Belt-pulley shafts on a laser cutter's long axis each run between two upright supports, and this part is one such support, holding a sealed 6001 bearing (12 x 28 x 8 mm) that is already pressed onto its shaft when the support is fitted. From the shaft's axis, two M8 bolts lie 48 mm fore and aft at the same height; they clamp the pair to a frame wall through spacers of 15 mm diameter, which hold the facing sides 62 mm apart. Belt tension puts about 400 N across each bearing, some shafts run on outward through the support at 12 mm diameter, the room is 75 mm fore and aft and 43 mm above the axis, and the yearly need is 1,080.

The bearing arrives on its shaft, so the seat must open toward the pulley and let the support slide over the outer ring. I bore it 28 mm H7 and 8 mm deep, with a lead-in that widens to 29 mm. A 2 mm shoulder with a 24 mm hole stops the outer ring only and lets a 12 mm shaft pass.

That adds up to a 10 mm plate. At 400 N the seat pressure is 400 / (28 × 8) = 1.8 MPa, so 6061-T6 is ample and mills quickly.

The outline is 124 x 50 mm with 6 mm corners. It leaves 11 mm beside the seat and about 10 mm beyond each bolt hole. The holes are 8.2 mm, not the usual 9 mm, because the bolts also keep the two seats of a pair in line. Seat and holes are cut in one set-up, and the part is anodised with the seat masked: the coat would take about 0.01 mm off its diameter, and a seat near the lower limit of H7 would then no longer slide over the bearing.

The part in CadQuery (millimetres):

```python
"""Y cheek: the support, drawn lying flat. The shaft's axis is z, x runs fore and aft, y is upright, and z = 0 is the face toward the pulley."""

import cadquery as cq

CHEEK = 10
Y_CHEEK = (124, 50)
Y_BOLTS = ((-48, 0), (48, 0))
Y_BEARING = (12, 28, 8, 17.1)
CHEEK_HOLE = 8.2


def bearing_seat(body, bearing):
    """An H7 seat with a lead-in, open to +z, so that the cheek slides off its bearing; its shoulder meets the outer ring only."""
    outside, wide = bearing[1:3]
    return (
        body.faces(">Z")
        .workplane(origin=(0, 0, 0))
        .cboreHole(outside - 4, outside, wide)
        .faces(">Z")
        .edges(cq.selectors.RadiusNthSelector(-1))
        .chamfer(0.5)
    )


part = cq.Workplane("XY").rect(*Y_CHEEK).extrude(-CHEEK).edges("|Z").fillet(6)
part = bearing_seat(part, Y_BEARING)
part = (
    part.faces(">Z")
    .workplane(origin=(0, 0, 0))
    .pushPoints(Y_BOLTS)
    .hole(CHEEK_HOLE)
)

result = part
```
